We need the front half of a small drone camera's case, 200,000 a year. Datum: the tilt axis, which lies in the seam between the halves; x along it, y up, z along the line of sight. The back half is 29.4 × 24.4 mm at the seam, with corners of 3.6 mm radius; the lower corner at −x is cut off instead, 6.6 mm along each side, with 3.1 mm radii. It sends two 1.4 × 5 mm screws forward at (−9.2, 6.8) and (9.2, −6.8), their heads seated 1.2 mm behind the seam. Four of its ribs stand 1.6 mm forward of the seam to line up the halves; their outer faces lie 0.95 mm inside the outline, at (13.75, −5), (−13.75, 5), (4, 11.25) and (−4, −11.25). The camera module looks out at (0.2, −3.2): a nose 4.6 mm across and 1.2 mm long, a barrel of 6.5 × 1.6 mm, then a body 8 mm square and 2.2 mm deep. Its horizon must stay level. At each side a cheek starts at x 15.9 with a 7.3 mm bearing 1.1 mm long, and is free beyond to x 22 and 6.2 mm radius. Between case and cheek, a 7 × 1.6 mm O-ring round the pivot, squeezed to about 1.3 mm once both faces have their 1° of draft, holds the tilt by friction. Inside, one fixed stop lies in the vertical plane through the axis, above it, and another 3 mm below the axis; they must end the tilt at level and straight down. Keep within 25 mm of the axis, for ground clearance.

The tilt axis lies in the seam, so each half of the case can carry half of each 7 mm trunnion and pull straight out of its mould along the line of sight. I use black ABS with 0.9 mm walls, which leave the back half's ribs 0.05 mm of play. The hollows' sides thin to 0.8 mm near the face, and the shallow step in the face leaves 0.55 mm in narrow bands beside the hollows.

The front halves of the trunnions run on past the bearings into lugs 3 mm thick. One face of a lug lies in the seam's plane and meets the upper stop at level; the other meets the lower stop when the camera looks straight down.

The face is 16.2 mm ahead of the axis, which keeps the corners within about 20 mm of it. The lens sits in a hollow 3.2 mm deep, so a wall or floor meets the face first. A second, smaller hollow holds a dummy lens.

The module's barrel fits a 6.6 mm bore. Two ribs 8.08 mm apart take its square body and keep the horizon level while the glue sets. Two bosses with 1.1 mm pilot holes take the screws.

The part in CadQuery (millimetres):

```python
"""Camera front."""

import math
import cadquery as cq

WALL = 0.9
RIB = 1
DRAFT = 1
SMALL_PILOT = 1.1
SMALL_BOSS = 3
CASE_W = 29.4
CASE_H = 24.4
CASE_FRONT = 16.2
CASE_R = 3.6
CASE_CUT = 6.6
EYE_AT, DUMMY_AT, HOOD_DEPTH = (0.2, -3.2), (3.2, 7.2), 3.2
HOODS = [  # mouth and floor of the two hollows in the face
    ([(-11.2, -0.8), (-8, 2.9), (12.4, 2.9), (12.4, -9.6), (-7.2, -9.6), (-11.2, -5.4)], [(-4.2, -0.6), (-2.6, 1.3), (4.6, 1.3), (4.6, -7.6), (-2.8, -7.6), (-4.2, -6)]),
    ([(-7.4, 4), (12.4, 4), (12.4, 10.3), (-4.4, 10.3)], [(0, 5.3), (6.4, 5.3), (6.4, 9.2), (0.6, 9.2)]),
]
BEZEL, BEZEL_DEPTH = [(-11.9, -0.6), (-4.7, 10.7), (13.1, 10.7), (13.1, -10.3), (-7.5, -10.3), (-11.9, -5.7)], 0.35  # the shallow step round both hollows
CASE_SCREWS = ((-9.2, 6.8), (9.2, -6.8))
TRUNNION_D = 7
TRUNNION_END = 21.3
LUG_X = 17.5
LUG_R = 5.9
LUG_T = 3
MODULE_SIDE, MODULE_BARREL, MODULE_NOSE, MODULE_STEPS = 8, 6.5, 4.6, (1.2, 1.6, 2.2)  # lengths of nose, barrel and body


def lean(height, angle=DRAFT):
    return abs(height) * math.tan(math.radians(angle))


def pin(x, y, root, tip, d, draft=0.5):
    """A boss, peg or core pin along z: d across at its tip, and wider toward its root."""
    at, way = cq.Vector(x, y, tip), cq.Vector(0, 0, root - tip)
    if not draft:
        return cq.Solid.makeCylinder(d / 2, abs(root - tip), at, way)
    return cq.Solid.makeCone(d / 2, d / 2 + lean(root - tip, draft), abs(root - tip), at, way)


def funnel(x, y, z, way, d, size=0.3):
    """The lead-in at the mouth z of a hole that runs on along way."""
    return cq.Solid.makeCone(d / 2 + size, d / 2 - 0.1, size + 0.1, cq.Vector(x, y, z), cq.Vector(0, 0, way))


def slab(x, y, root, tip, w, l, draft=0.5, edge=0):
    """A rib, pad or pocket along z: w by l at its tip, with a rounded edge there, and wider toward its root."""
    more = lean(root - tip, draft)
    block = (
        cq.Workplane(cq.Plane((x, y, root), (1, 0, 0), (0, 0, tip - root)))
        .rect(w + 2 * more, l + 2 * more)
        .extrude(abs(tip - root), taper=draft)
    )
    if edge:
        block = block.edges(">Z" if tip > root else "<Z").fillet(edge)
    return block


def rounded(points, corner):
    """A polygon with all its corners rounded."""
    return cq.Sketch().polygon([*points, points[0]]).vertices().fillet(corner).reset()


def case_form(end, inset):
    """One half of the case, from its seam on z = 0 to its front."""
    half, high, cut = CASE_W / 2 - inset, CASE_H / 2 - inset, CASE_CUT - 0.6 * inset
    outline = (
        cq.Sketch()
        .polygon([(half, high), (-half, high), (-half, cut - high), (cut - half, -high), (half, -high), (half, high)])
        .vertices("not (>X or >Y)")
        .fillet(CASE_R - 0.5 - inset)
        .reset()
        .vertices(">X or >Y")
        .fillet(CASE_R - inset)
        .reset()
    )
    return (
        cq.Workplane("XY")
        .placeSketch(outline)
        .extrude(end - inset, taper=DRAFT)
        .edges(">Z")
        .fillet(1.1 - inset)
    )


def hoods(grown):
    """The hollows in the face, or with grown, the plastic behind them."""
    solids = []
    for mouth, floor in HOODS:
        rings = []
        for points, z, corner in ((mouth, CASE_FRONT + 0.01 - grown * 0.7, 1.6), (floor, CASE_FRONT - HOOD_DEPTH - grown, 0.8)):
            ring = rounded(points, corner).wires().val()
            if grown:
                ring = ring.offset2D(grown * 0.7, "arc")[0]
            rings.append(ring.translate(cq.Vector(0, 0, z)))
        solids.append(cq.Solid.makeLoft(rings, True))
    return solids


def trunnions():
    """Half of each trunnion belongs to each half of the case; the front halves run on to the lugs that meet the stops"""
    lug = slab(
        (LUG_X + TRUNNION_END) / 2 + 1, LUG_R / 2 + 0.5, 0, LUG_T, TRUNNION_END - LUG_X + 2, LUG_R + 1, DRAFT
    ).intersect(cq.Workplane("YZ").circle(LUG_R).extrude(30))
    return (
        cq.Workplane("YZ", origin=(CASE_W / 2 - 0.6, 0, 0))
        .circle(TRUNNION_D / 2)
        .extrude(10)
        .union(lug)
        .intersect(slab(0, 0, 0, TRUNNION_D, 2 * TRUNNION_END, CASE_H, DRAFT))
        .mirror("YZ", union=True)
    )


MODULE_SEAT = CASE_FRONT - HOOD_DEPTH - WALL

floor, body_end = CASE_FRONT - HOOD_DEPTH, MODULE_SEAT - sum(MODULE_STEPS[1:])
fittings = cq.Workplane(obj=pin(*EYE_AT, floor, MODULE_SEAT - 1.4, MODULE_BARREL + 2))
for solid in hoods(WALL):
    fittings = fittings.union(solid)
for x, y in CASE_SCREWS:
    fittings = fittings.union(pin(x, y, CASE_FRONT, 0, SMALL_BOSS))
for s in (-1, 1):  # two ribs take the module's square body between them, and keep its horizon level
    fittings = fittings.union(slab(EYE_AT[0], EYE_AT[1] + s * (MODULE_SIDE / 2 + 0.04 + RIB / 2), CASE_FRONT, body_end, MODULE_SIDE, RIB, edge=0.3))
fittings = fittings.intersect(case_form(CASE_FRONT, WALL / 2))

front = case_form(CASE_FRONT, 0).cut(case_form(CASE_FRONT, WALL)).union(fittings).union(trunnions())
for hollow in hoods(0):
    front = front.cut(hollow)
bezel = cq.Workplane("XY", origin=(0, 0, CASE_FRONT)).placeSketch(rounded(BEZEL, 2)).extrude(-BEZEL_DEPTH)
front = (
    front.cut(bezel)
    # bezels of the lens and of its dummy
    .union(pin(*EYE_AT, floor - 0.1, floor + 0.9, 7.6, 8))
    .union(pin(*DUMMY_AT, floor - 0.1, floor + 0.8, 3.2, 8))
    .cut(pin(*EYE_AT, floor + 1, floor + 0.1, 5.6, 15))
    .cut(pin(*DUMMY_AT, floor + 1, floor + 0.3, 1.3, 15))
    .cut(pin(*EYE_AT, floor + 1, 5, MODULE_NOSE + 0.2, 0))
    .cut(pin(*EYE_AT, 5, MODULE_SEAT, MODULE_BARREL + 0.1, 0))
)
for x, y in CASE_SCREWS:
    front = front.cut(pin(x, y, -1, 5, SMALL_PILOT, 0)).cut(funnel(x, y, 0, 1, SMALL_PILOT))

result = front
```
